This is the inner half of a track robot's axle. Positions are from the middle of the track, with the far rail positive. Two self-aligning bearings, 25 mm bore and 18 wide, have their inner faces at -645 and -65, need shoulders of at least 30.6 mm, and draw off outward. The near one must be locked on the axle.

A belt pulley of 31 mm H7 bore sits from -162 to -122, with set screws at -157. A hollow stub with a 20.45 mm spigot, 32 long, enters the near end at -715 and is pinned 16 mm in. A sleeve of 25 mm bore clamps on from -47 to 12. Shock loads are 450 N at -755 and 130 N at 755, and the peak torque is 11.6 N m. The axle works in rain, and 40 halves are made a year.

The 130 N at the far roller governs: over 811 mm it bends the rod with 105 N m at the middle of the centre bearing. With 25 outside and 20 inside, the section modulus is 906 mm³ and the stress 116 MPa, against about 205 MPa yield for 304 stainless. So a tube will do, turned all over from 32 × 20 and blackened.

Both shoulders lie between the bearings, so these come off over the ends. The near shoulder is a collar of 31 mm. The far one is the end of the pulley's 30.97 mm seat, which saves a second collar. Between them the rod drops to 28 to save weight. The near end is 24.8, so its bearing slides freely until it meets the 25.01 seat, and a circlip groove locks it there. A flat 0.6 deep takes one set screw. The near bore is opened to 20.5, leaving 0.05 for retaining compound around the spigot.

The part in CadQuery (millimetres):

```python
"""Inner rod."""

import cadquery as cq


def pair(half, about=0):
    return (about - half, about + half)


DOLLY_X = -355
BEAM_HALF_X = 292
ROD_D = 28
INNER_BORE = 20
COLLAR_D = 31
COLLAR_L = 8
WAIST_TAPER = 4
PULLEY_SEAT = 30.97
SPIGOT_L = 32
SPIGOT_SKIM = 0.5
PIN_D = 5
BEARING_W = 18
BEARING_SEAT, SLEEVE_SEAT, NEAR_END_D, SHOULDER_R = 25.01, 24.98, 24.8, 0.8  # the near bearing passes freely over the pinned end
SHAFT_GROOVE = 23.9
SHAFT_GROOVE_W = 1.3
BLOCK_T = 28
BLOCK_SHOULDER = 4
BLOCK_FOOT = 16
BLOCK_MIDDLE = (BLOCK_T - BLOCK_FOOT) / 2 - BLOCK_SHOULDER
SHOULDER_X = pair(BEAM_HALF_X - BLOCK_MIDDLE, DOLLY_X)  # both shoulders lie between the bearings, which draw off over the ends
INNER_ROD_X = (-715, 12)
SLEEVE_X = (SHOULDER_X[1] + BEARING_W, 73)
NEAR_PIN_X = INNER_ROD_X[0] + SPIGOT_L / 2
ODOMETER_BELT_W = 9
BELT_PLAY = 1
PULLEY_X = -145
PULLEY_FLANGE = 1.5
AXLE_HUB = (46, 10)
HUB_X = PULLEY_X - ODOMETER_BELT_W / 2 - BELT_PLAY - PULLEY_FLANGE - AXLE_HUB[1]
HUB_SCREW_X, FLAT_L, FLAT_DEEP = HUB_X + AXLE_HUB[1] / 2, 9, 0.6
WAIST_X = (SHOULDER_X[0] + COLLAR_L, HUB_X)


def turned(points):
    """A half section, as (diameter, z), to revolve about z."""
    return cq.Workplane("XZ").polyline([(d / 2, z) for d, z in points]).close()


def spigot_seat(bore, end, inward):
    """The bored end of a tube, as points of its half section from the inside out."""
    seat, floor = bore + SPIGOT_SKIM, end + inward * (SPIGOT_L + 2)
    return [(bore, floor + inward), (seat, floor), (seat, end + inward * 0.5), (seat + 1, end)]


(start, end), (near, centre), (collar, hub) = INNER_ROD_X, SHOULDER_X, WAIST_X
groove, lead = near - BEARING_W, near - BEARING_W - 4

rod = (
    turned([*spigot_seat(INNER_BORE, start, 1), (NEAR_END_D - 1, start), (NEAR_END_D, start + 0.5), (NEAR_END_D, lead - 1), (BEARING_SEAT, lead), (BEARING_SEAT, near),
            (COLLAR_D, near), (COLLAR_D, collar), (ROD_D, collar + WAIST_TAPER), (ROD_D, hub - WAIST_TAPER), (PULLEY_SEAT, hub), (PULLEY_SEAT, centre),
            (BEARING_SEAT, centre), (BEARING_SEAT, SLEEVE_X[0]), (SLEEVE_SEAT, SLEEVE_X[0]), (SLEEVE_SEAT, end - 1), (SLEEVE_SEAT - 2, end),
            (INNER_BORE + 1, end), (INNER_BORE, end - 0.5)])
    .revolve(360, (0, 0, 0), (0, 1, 0))
    .edges("%CIRCLE")
    .filter(lambda e: e.radius() < ROD_D / 2 - 1 and round(e.Center().z) in SHOULDER_X)
    .fillet(SHOULDER_R)
)

ring = turned([(SHAFT_GROOVE, groove), (ROD_D, groove), (ROD_D, groove - SHAFT_GROOVE_W), (SHAFT_GROOVE, groove - SHAFT_GROOVE_W)]).revolve(360, (0, 0, 0), (0, 1, 0))
flat = cq.Workplane(origin=(PULLEY_SEAT / 2 - FLAT_DEEP, 0, HUB_SCREW_X)).box(ROD_D, 2 * ROD_D, FLAT_L, centered=(False, True, True))
pin_hole = cq.Workplane("YZ", origin=(0, 0, NEAR_PIN_X)).circle(PIN_D / 2).extrude(ROD_D, both=True)

result = rod.cut(ring).cut(flat).cut(pin_hole)
```
